This floor of a warehouse robot carries four 10.1 kg batteries, 165 x 125 mm, centred at (±191, ±188) mm from the robot's centre, and hangs from six 20 mm posts at (±70, ±197) and (-250, ±103), whose feet are 43 mm above ground. It also takes eight 16 mm posts at (250, ±103), (340, ±102) and (±291, ±188), feet 32 mm up (35 for the rear pair); a surrounding skirt, 798 x 538 mm inside, on M6 screws at (±373, ±90), (±316, ±216) and (±99, ±254), 30 mm up; sensors on M4 screws at (±385, ±34), 40 mm up; and pressure switches at ±(303, 156), 27 mm up, with 6 mm air hoses that run to them from the skirt at ±(352, 183), 23 mm up. Fourteen cable saddles sit on the plate itself, on M4 screws at (170, ±104), (101, ±114), (46, ±165), (-34, ±165), (-93, ±124), (-168, ±106), (-130, -35) and (-192, 32). It must keep 14 mm off the ground, stand 3 g jolts, and clear 200 x 36 mm wheels at (0, ±240), casters sweeping 140 mm circles at (±295, 0) and a 90 mm camera view at the centre; 3,000 are needed a year.

Posts, skirt, sensors and switches need 34 seats at six heights. A folded sheet would need each of them added, so I cast the pan in A356, in sand, and mill the seats.

The plate is 6 mm thick with its underside 16 mm above ground. Bosses rise to each seat. The six hanging posts stand in sockets 4 mm deep, which keep them upright, and all posts are held by countersunk screws from below, so nothing hangs under the plate. Kerbs 22 mm high locate each battery, with 1 mm of play at the sides and 2.5 mm at the ends.

The caster wells are 166 mm across, 13 mm clear of the sweep all round. The wheel openings run out to the edge, and the left one takes the casting gate, which is milled off. Low ribs join half of the small pads to the posts' bosses, so that these feed them while the metal freezes. The underside's edges and the upper edges of the caster wells and the camera opening have 1 mm chamfers for the hands; the upper edges of the plate's rim, the wheel openings and the two notches for the air hoses have none, and must be deburred.

The part in CadQuery (millimetres):

```python
"""Base pan."""

import math
import cadquery as cq

NOSE, END_R = 406, 385
HALF_W, FLANK_R = 276, 3200
CORNER_R = 42
DRAFT = 1  # degrees, on the outer skin
CAST_DRAFT = 1.5
GROUND = 16
EDGE_BREAK, CAST_BREAK = 0.4, 1  # chamfers on the cut and on the cast edges that a hand meets
BAND_TOP = 84
BAND_SEAT = 30
TAIL_ANGLE = 29
BAND_LUGS = [(373, 90), (316, 216), (99, 254)]
WHEEL_W = 36
TRACK = 480
CASTER_X = 295
CASTER_WELL = 166
STOCK = 2
DECK = 156
FOOT_Z = 143
PAN_T, PAN_INSET, PAN_EYE, PAN_GATE, KERB_Z = 6, 10, 100, 214, 44
PAN_TOP = GROUND + PAN_T
MID_POST = (70, 197)
END_POST = (250, 103)
STRAP_POST = (291, 188)
NOSE_POST = (340, 102)
FRAME_POST, TRAY_POST = (20, 100, 8, 20), (16, 121, 6, 16)  # diameter, length, thread and its depth
POST_SOCKET = FRAME_POST[0] + 0.2
SENSOR_X, SENSOR_SEAT, SENSOR_EAR = 385, 40, 34
SWITCH_R = 322
SWITCH_SEAT = 27
BAND_FEED, SWITCH_FEED = (12, BAND_SEAT - 1.5), (10.5, SWITCH_SEAT - 1.5)  # width and top of the ribs that feed the pads of bands and pressure switches
BATTERY_L = 165
BATTERY_W = 125
BATTERY_X = 191
BATTERY_Y = 188
BATTERY_PLAY = 2.5  # at each end
TRAY_T = 3
CLEARANCE = {3: 3.4, 4: 4.5, 5: 5.5, 6: 6.6, 8: 9, 10: 11}  # ISO 273, medium
SIDES = (1, -1)
END_CENTRE = NOSE - END_R


def polar(radius, degrees, centre=(0, 0)):
    return (centre[0] + radius * math.cos(math.radians(degrees)), centre[1] + radius * math.sin(math.radians(degrees)))


def both(*points):
    """Each point on the left and on the right."""
    return [(x, side * y) for x, y in points for side in SIDES]


def four(*points):
    """Each point in all four quarters."""
    return [(end * x, y) for end in SIDES for x, y in both(*points)]


def lean(z):
    """How far the drafted skin lies inside the plan outline at that height."""
    return (z - BAND_TOP) * math.tan(math.radians(DRAFT))


def oblong(x0, x1, y0, y1, radius=0):
    """A rectangle with rounded corners."""
    flat = cq.Sketch().polygon([(x0, y0), (x1, y0), (x1, y1), (x0, y1), (x0, y0)])
    return flat.vertices().fillet(radius) if radius else flat


def drafted(sketch, z0, z1, draft=CAST_DRAFT):
    """A prism that narrows from the sketch at z0 toward z1."""
    body = cq.Workplane("XY", origin=(0, 0, z0)).placeSketch(sketch).extrude(abs(z1 - z0), taper=draft)
    return body.mirror("XY", (0, 0, z0)) if z1 < z0 else body


def azimuth(start, end):
    """The direction from one place to another, in degrees from X."""
    return math.degrees(math.atan2(end[1] - start[1], end[0] - start[0]))


def boss(diameter, z0, z1, draft=CAST_DRAFT):
    """A round boss that narrows from z0 to its diameter at z1."""
    root = diameter / 2 + abs(z1 - z0) * math.tan(math.radians(draft))
    profile = [(0, z0), (root, z0), (diameter / 2, z1), (0, z1)]
    return cq.Workplane("XZ").polyline(profile).close().revolve(360, (0, 0, 0), (0, 1, 0))


def placed(body, places):
    """Copies of a body at each place: x, y and heading."""
    return cq.Workplane("XY").newObject(
        [body.val().moved(cq.Location((x, y, 0), (0, 0, heading))) for x, y, heading in places])


def bores(points, diameter, z0, z1):
    """Upright cylinders to cut from a piece."""
    return cq.Workplane("XY", origin=(0, 0, z0)).pushPoints(points).circle(diameter / 2).extrude(z1 - z0)


def plan(z, inset):
    """The body's outline at height z, set in all round."""
    corner = max(CORNER_R - inset + lean(z), 4)
    reach, drop = END_R - inset - corner, FLANK_R - inset - corner
    flank_centre = (0, HALF_W - FLANK_R)
    apart = math.dist((END_CENTRE, 0), flank_centre)
    first = math.degrees(math.atan2(flank_centre[1], -END_CENTRE) + math.acos((reach**2 + apart**2 - drop**2) / (2 * reach * apart)))
    centre = polar(reach, first, (END_CENTRE, 0))
    last = math.degrees(math.atan2(centre[1] - flank_centre[1], centre[0]))
    bend = [(*polar(corner, angle, centre), z) for angle in (first, (first + last) / 2, last)]
    crown = (0, HALF_W - inset, z)
    left = [*bend, crown, *[(-x, y, h) for x, y, h in reversed(bend)], (inset - NOSE, 0, z)]
    points = left + [(-x, -y, h) for x, y, h in left] + bend[:1]
    return cq.Wire.assembleEdges(
        [cq.Edge.makeThreePointArc(*[cq.Vector(*point) for point in points[k:k + 3]]) for k in range(0, 16, 2)])


SINK_D = {6: 13.8, 8: 18.3}  # ISO 10642
FRAME_SCREWS = four(MID_POST) + four(END_POST)[2:]
TRAY_SCREWS = both(END_POST, NOSE_POST)
CASTER_WELLS = [(end * CASTER_X, 0) for end in SIDES]
SENSOR_SCREWS = four((SENSOR_X, SENSOR_EAR))
SWITCH_HOLES = [(-6, 7), (6, -7)]
SWITCH_PLACES = [cq.Location((0, 0, 0), (0, 0, turn)) * cq.Location((*polar(SWITCH_R, TAIL_ANGLE, (END_CENTRE, 0)), 0), (0, 0, TAIL_ANGLE))
                 for turn in (0, 180)]
SWITCH_SCREWS = [tuple((place * cq.Location((*hole, 0))).toTuple()[0][:2]) for place in SWITCH_PLACES for hole in SWITCH_HOLES]
LOOM_WAY = [(170, 104), (101, 114), (46, 165), (-34, 165), (-93, 124), (-168, 106)]  # cable saddles on the left side
PAN_SADDLES = both(*LOOM_WAY) + [(-130, -35), (-192, 32)]


def post_feet():
    """Where posts stand on the pan: places, the post, the height of its foot, and the diameter of the boss."""
    return [(FRAME_SCREWS, FRAME_POST, FOOT_Z - FRAME_POST[1], 27),
            (TRAY_SCREWS + both(STRAP_POST), TRAY_POST, DECK - TRAY_T - TRAY_POST[1], 18),
            (four(STRAP_POST)[2:], TRAY_POST, DECK - TRAY_POST[1], 18)]


def pan_pads():
    """Tapped pads of the pan: places, diameter, machined height, thread and its depth."""
    return [(four(*BAND_LUGS), 15, BAND_SEAT, 6, BAND_SEAT - GROUND),
            (SENSOR_SCREWS, 11, SENSOR_SEAT, 4, 10),
            (SWITCH_SCREWS, 11, SWITCH_SEAT, 4, SWITCH_SEAT - GROUND)]


def pan_through_threads():
    """Places and size of the threads that open on the underside, where they are countersunk: the saddles' first, then the pads'."""
    pads = [(places, thread) for places, _, top, thread, depth in pan_pads() if top - depth == GROUND]
    return [(PAN_SADDLES, 4)] + pads


def pan_bosses():
    """Places, diameter and height as cast, diameter and height as milled; the frame's posts stand in sockets."""
    plain = [(places, size, top) for places, _, top, size in post_feet()[1:]] + [pad[:3] for pad in pan_pads()]
    places, _, foot, size = post_feet()[0]
    return [(places, size, foot + 4, POST_SOCKET, foot)] + [(places, size, top + STOCK, size + 1, top) for places, size, top in plain]


def pan_feed_ribs():
    """Low ribs through which a post's boss feeds the pads beside it while they freeze: from, to, width and top."""
    pairs = zip(four(STRAP_POST) + both(NOSE_POST), four(BAND_LUGS[1]) + both(BAND_LUGS[0]))
    chains = zip(four(STRAP_POST)[::3], SWITCH_SCREWS[::2], SWITCH_SCREWS[1::2])
    return [(*pair, *BAND_FEED) for pair in pairs] + [(*pair, *SWITCH_FEED) for chain in chains for pair in (chain[:2], chain[1:])]


def pan_casting():
    x0, x1 = BATTERY_X - BATTERY_L / 2 - BATTERY_PLAY, BATTERY_X + BATTERY_L / 2 + BATTERY_PLAY
    y0, y1 = BATTERY_Y - BATTERY_W / 2 - 1, BATTERY_Y + BATTERY_W / 2 + 1
    kerbs = [oblong(x0 + 44, END_POST[0] - 25, y0 - 6.5, y0, 3), oblong(x1, x1 + 6.5, y0 + 6, STRAP_POST[1] - 24, 3),
             oblong(x0 - 6.5, x0, MID_POST[1] - 13, y1 - 16, 3), oblong(x0 + 9.5, BATTERY_X - 10, y1, y1 + 6.5, 3)]
    facing = {here: azimuth(here, there) for start, end, _, _ in pan_feed_ribs() for here, there in ((start, end), (end, start))}

    pan = cq.Workplane("XY")
    for kerb in kerbs:
        pan = pan.union(drafted(kerb, PAN_TOP - 1, KERB_Z))
    pan = pan.mirror("YZ", union=True)
    pan = pan.union(drafted(oblong(-x0 + 2, x0 - 2, MID_POST[1] - 4.5, MID_POST[1] + 4.5, 2), PAN_TOP - 1, KERB_Z + 1))
    pan = pan.mirror("XZ", union=True)
    pan = pan.union(cq.Workplane(obj=cq.Solid.makeLoft([plan(GROUND, PAN_INSET), plan(PAN_TOP, PAN_INSET + 0.2)], True)))
    for places, diameter, top, _, _ in pan_bosses():
        pan = pan.union(placed(boss(diameter, PAN_TOP - 1, top), [(*place, facing.get(place, 0)) for place in places]))
    for start, end, width, top in pan_feed_ribs():
        rib = drafted(oblong(0, math.dist(start, end), -width / 2, width / 2), PAN_TOP - 1, top)
        pan = pan.union(placed(rib, [(*start, azimuth(start, end))]))

    # The edges at which ribs and bosses rise from the floor
    level = [face for face in pan.faces("|Z").vals() if abs(face.Center().z - PAN_TOP) < 0.001]
    floor = max(level, key=lambda face: face.Area())
    roots = [edge for wire in floor.innerWires() for edge in wire.Edges()]
    pan = pan.newObject(roots).fillet(2)

    pan = pan.cut(placed(boss(CASTER_WELL, PAN_TOP, GROUND, draft=2), [(*well, 0) for well in CASTER_WELLS]))
    pan = pan.cut(boss(PAN_EYE, PAN_TOP, GROUND, draft=2))
    wheel_way = drafted(oblong(-78, 78, (TRACK - WHEEL_W - 12) / 2, HALF_W + 20, 8), PAN_TOP + 1, GROUND - 1, 2)
    switch_way = drafted(oblong(SWITCH_R + 24, END_R + 10, -8, 8, 6), PAN_TOP + 1, GROUND - 1, 2)
    pan = pan.cut(placed(wheel_way, [(0, 0, 0), (0, 0, 180)]))
    return pan.cut(placed(switch_way, [(END_CENTRE, 0, TAIL_ANGLE), (-END_CENTRE, 0, TAIL_ANGLE + 180)]))


def pan_trimmed():
    """With the gate milled off."""
    gate = cq.Workplane("XY").placeSketch(oblong(-50, 50, PAN_GATE, PAN_GATE + 20, 5)).extrude(PAN_TOP)
    return pan_casting().cut(gate)


def pan_mouths(pan):
    """The upper edges of the caster wells and the camera opening."""
    return pan.edges().filter(
        lambda edge: abs(edge.Center().z - PAN_TOP) < 0.01 and edge.IsClosed() and edge.Length() > 3 * PAN_EYE)


UNDERSIDE = cq.Workplane(cq.Plane(origin=(0, 0, GROUND), xDir=(1, 0, 0), normal=(0, 0, -1)))


def sunk(pan, places, diameter, sink):
    """Countersunk holes, drilled through from the underside."""
    points = [(x, -y) for x, y in places]  # the underside's y axis points to the right
    return pan.copyWorkplane(UNDERSIDE).pushPoints(points).cskHole(diameter, sink, 90)


pan = pan_trimmed()
pan = pan.faces("<Z").edges().add(pan_mouths(pan)).chamfer(CAST_BREAK)
for places, _, cast_top, diameter, top in pan_bosses():
    pan = pan.cut(bores(places, diameter, top, cast_top + 1))
for places, _, top, thread, depth in pan_pads():
    pan = pan.cut(bores(places, thread, top - depth, top))
for places, thread in pan_through_threads():
    pan = sunk(pan, places, thread, thread + 2 * EDGE_BREAK)
for places, (_, _, thread, _), _, _ in post_feet():
    pan = sunk(pan, places, CLEARANCE[thread], SINK_D[thread])

result = pan
```
